The head of our guide robot juts out from two posts and needs a skeleton. It carries a 2.2 kg panel computer, the housing of a hand control, and a stay to each side shell.

Datum is the middle of the computer's back. x runs across, y up the 26.5 degree slope toward the posts, z out through the screen.

- Computer: 280 mm wide, four M4 threads on a 100 mm square, cables leaving from its back.
- Posts: inner faces at x = ±135, M8 bolts at y = 220, z = -66 and y = 230, z = -32.
- Control housing: bears at x = ±135, M4 at y = -180, z = -16 and y = -193, z = -44.
- Side stays: M6 at x = ±135, y = -140, z = -37.
- A panel lies at z = -85.

A guest may lean on the control with 120 N downward, 441 mm out from the bolts. Quantity: 5 a year.

All side interfaces lie on two planes 270 mm apart, and the computer needs a flat seat between them. That makes a channel: one laser-cut blank of 3 mm aluminium 5052-H32 with two bends.

The web carries the computer on four 4.5 mm holes. Three 50 mm openings let its cables through. The web stops short of the posts and the control housing; only the flanges run on to them, so the middle stays open for cables.

The guest's load makes 120 x 0.441 = 53 N m, or 26.5 N m per flange. The two M8 bolts are 35 mm apart and take about 760 N each, which is 32 MPa of bearing pressure on 3 mm sheet. At the bolts the flange is about 66 mm deep, and bending gives some 16 MPa across the drilled section.

The flanges' lower edge stays at z = -80, clear of the panel. Holes for housing and stays are cut with the outline, so both sides match.

The part in FreeCAD (millimetres):

```python
"""Head frame. The axes run as in the brief, but the middle of the computer's back lies at (0, -140, 102)."""

import math
import FreeCAD as App
import Part
from FreeCAD import Vector

ARM_SLOPE = 26.5
GLASS_LEAN = 10.5
SCREEN_AT = -140
POST_X = 145
POST_W = 20
POST_D = (47, 87)
HEAD_BOLTS = (57, 92)
SHEET_T, BEND_RADIUS = 3, 4
COMPUTER_VESA = 100
FRAME_TOP, FRAME_WEB = 102, (-252, -20)
FRAME_FLANGE = [(-328, 93), (-344, 48), (-200, 22), (104, 22), (108, 82), (60, 93)]
NOSE_SCREWS = [(-320, 86), (-333, 58)]
STAY_AT = (-280, 65)
CLEARANCE = {3: 3.4, 4: 4.5, 5: 5.5, 6: 6.6, 8: 9}


def sin(angle):
    return math.sin(math.radians(angle))


def cos(angle):
    return math.cos(math.radians(angle))


def grid(across, along, at=(0, 0)):
    """The corners of a hole pattern; a pair if one of its sides is 0."""
    return sorted({(at[0] + i * across / 2, at[1] + k * along / 2) for i in (-1, 1) for k in (-1, 1)})


FRAME_X = POST_X - POST_W / 2


def rounded_block(half_width, top, radius, length):
    """A block from z = 22 up, with its two long upper edges rounded."""
    block = Part.makeBox(2 * half_width, length, top - 22, Vector(-half_width, -length / 2, 22))
    edges = [e for e in block.Edges
             if abs(e.CenterOfMass.z - top) < 1e-6 and abs(e.CenterOfMass.y) < 1e-6
             and abs(abs(e.CenterOfMass.x) - half_width) < 1e-6]
    return block.makeFillet(radius, edges)


def bores_across(points, d):
    """Plain bores through both flanges, at (y, z)."""
    return [Part.makeCylinder(d / 2, 2 * FRAME_X, Vector(-FRAME_X, y, z), Vector(1, 0, 0)) for y, z in points]


def bores_down(points, d):
    """Plain bores through the web, at (x, y)."""
    return [Part.makeCylinder(d / 2, SHEET_T, Vector(x, y, FRAME_TOP - SHEET_T)) for x, y in points]


POST_MID = sum(POST_D) / 2


def head_bolts():
    """The head frame's bolts, along and across the arm."""
    angle = ARM_SLOPE - GLASS_LEAN
    return [(t * sin(angle) + POST_MID * cos(angle), t * cos(angle) - POST_MID * sin(angle)) for t in HEAD_BOLTS]


(start, end), low = FRAME_WEB, FRAME_TOP - 3 * SHEET_T
outside = rounded_block(FRAME_X, FRAME_TOP, BEND_RADIUS + SHEET_T, 800)
inside = rounded_block(FRAME_X - SHEET_T, FRAME_TOP - SHEET_T, BEND_RADIUS, 800)
sheet = outside.cut(inside)

# the flanges run on past the web, to the posts and to the control housing
outline = FRAME_FLANGE + [(end, low), (end, FRAME_TOP), (start, FRAME_TOP), (start, low)]
points = [Vector(-FRAME_X, y, z) for y, z in outline]
side = Part.Face(Part.makePolygon(points + points[:1]))
frame = sheet.common(side.extrude(Vector(2 * FRAME_X, 0, 0)))

holes = bores_across(head_bolts(), CLEARANCE[8]) + bores_across(NOSE_SCREWS, CLEARANCE[4])
holes += bores_across([STAY_AT], CLEARANCE[6])
holes += bores_down(grid(COMPUTER_VESA, COMPUTER_VESA, (0, SCREEN_AT)), CLEARANCE[4])
holes += bores_down([(0, SCREEN_AT), *grid(180, 0, (0, SCREEN_AT))], 50)
frame = frame.cut(holes).removeSplitter()

result = frame
Part.show(result)
```
